The cloth seat of a folding stool has a cut edge that would fray and stretch as people slide on and off. A facing is wanted to strengthen that edge all round. One per stool, 50,000 a year.

Interfaces, from the seat's centre:

- The seat's outline is a triangle with sides 133 mm from the centre, tips cut off at 191 mm and corners rounded to 50 mm.
- The seat is flat to 78 mm toward each tip, then bends up with a 55 mm radius to a 30° slope. The facing lies on its upper side and follows it.
- Hard supports under the three corners end 183 mm from the centre. The cloth pulls across the corners inside that line, with 733 N at each, and along the sides.
- The facing touches the sitter's thighs.

It must fold with the seat and stand rain and sun.

A facing of the seat's own coated polyester stretches, folds and weathers as the seat does. It is cut in one piece to the seat's outline, because a straight tape would pucker round the 50 mm corners. The middle of the blank is not lost, since smaller cloth pieces can be cut from it.

The band is 12 mm wide in plan, and its inner edge runs parallel to the outer one, with 38 mm corners. That gives room for stitching all round while keeping most of the seat a single layer.

The ring is cut through once, with a 0.6 mm gap. The gap lies at the middle of one tip, mostly beyond the support, where the cloth is hardly pulled. All three sides stay unbroken. A heated die seals the cut edges.

The model, in CadQuery:

```python
"""Hem."""

from math import cos, radians, sin
import cadquery as cq

THIRDS = (0, 120, 240)
CLOTH = 1
SEAT_SIDE = 133
SEAT_TIP = 191
SEAT_ROUND = 50
HEM_W = 12
SEAT_FOLDS = [(78, 0, 30, 55), (110, 0, 0, 0)]  # from the flat middle up to each corner
DART_W = 0.6


def seat_outline(inset=0):
    """An upright prism through the seat's edge."""
    tips = (
        cq.Workplane("XY")
        .polygon(3, 4 * (SEAT_TIP - inset))
        .extrude(SEAT_SIDE)
        .rotate((0, 0, 0), (0, 0, 1), 60)
    )
    return (
        cq.Workplane("XY")
        .polygon(3, 4 * (SEAT_SIDE - inset))
        .extrude(SEAT_SIDE)
        .intersect(tips)
        .edges("|Z")
        .fillet(SEAT_ROUND - inset)
    )


def drape(folds, width, layer=0):
    """A bed under a strip that follows the folds; layer 1 lies on layer 0."""
    (run, _, angle, radius), (rise, *_) = folds
    z = (layer - 0.5) * CLOTH
    r = radius - z

    def on_fold(a):
        return run + r * sin(radians(a)), radius - r * cos(radians(a))

    return (
        cq.Workplane("XZ")
        .moveTo(run, 0)
        .lineTo(run, z)
        .threePointArc(on_fold(angle / 2), on_fold(angle))
        .polarLine(rise, angle)
        .vLineTo(0)
        .close()
        .extrude(width / 2, both=True)
    )


def seat_layer(outline, layer):
    """One cloth, flat in the middle, with its three corners raised."""
    cloth = (
        cq.Workplane("XY", origin=(0, 0, (layer - 0.5) * CLOTH))
        .polygon(3, 4 * SEAT_FOLDS[0][0])
        .extrude(CLOTH)
        .rotate((0, 0, 0), (0, 0, 1), 60)
        .intersect(outline)
    )
    bed = drape(SEAT_FOLDS, 2 * SEAT_SIDE, layer)
    for a in THIRDS:
        corner = bed.rotate((0, 0, 0), (0, 0, 1), a).intersect(outline)
        for face in corner.faces().filter(lambda f: f.normalAt().z > 0.5).vals():
            cloth = cloth.union(cq.Workplane(obj=face.thicken(CLOTH)))
    return cloth


ends = (
    cq.Workplane("XY")
    .box(SEAT_SIDE, DART_W, SEAT_SIDE)
    .translate((SEAT_TIP, 0, 0))
    .rotate((0, 0, 0), (0, 0, 1), THIRDS[1])
)

result = seat_layer(seat_outline().cut(seat_outline(HEM_W)).cut(ends), 1)
```
